A router needs its rating, approvals, serial number and barcode where an installer can read them when the unit is turned over. There is a flat recess for this in the underside of its black plastic case, 70.8 mm wide, 42 mm long and 0.8 mm deep, with square corners. The case stands on feet, and the surface around the recess is 2.3 mm above the desk. The information must stay on and stay readable for the product's life indoors, at 0 to 40 °C, through wiping and sliding about on furniture. It is applied by hand or machine after the final test, 200,000 times a year.

Printed PET film with adhesive on its back suits wiping better than paper, and a steel-rule die cuts it in one stroke.

At 64 x 38 mm it leaves 3.4 mm at each side of the recess and 2 mm at each end, so it can be placed a little off centre without climbing an edge. The 2 mm corner radii leave no sharp corner to lift.

The film is 0.1 mm thick, so its face stays 0.7 mm below the surrounding plastic and never rubs on the desk.

CAD program (FreeCAD, mm):

```python
"""Label."""

import FreeCAD as App
import Part
from FreeCAD import Vector

LABEL = (64, 38, 0.1)
LABEL_R = 2

label = Part.makeBox(
    LABEL[0], LABEL[1], LABEL[2], Vector(-LABEL[0] / 2, -LABEL[1] / 2, 0)
)
corners = [
    e
    for e in label.Edges
    if abs(e.Vertexes[0].Z - e.Vertexes[1].Z) > LABEL[2] / 2
]
result = label.makeFillet(LABEL_R, corners)

Part.show(result)
```
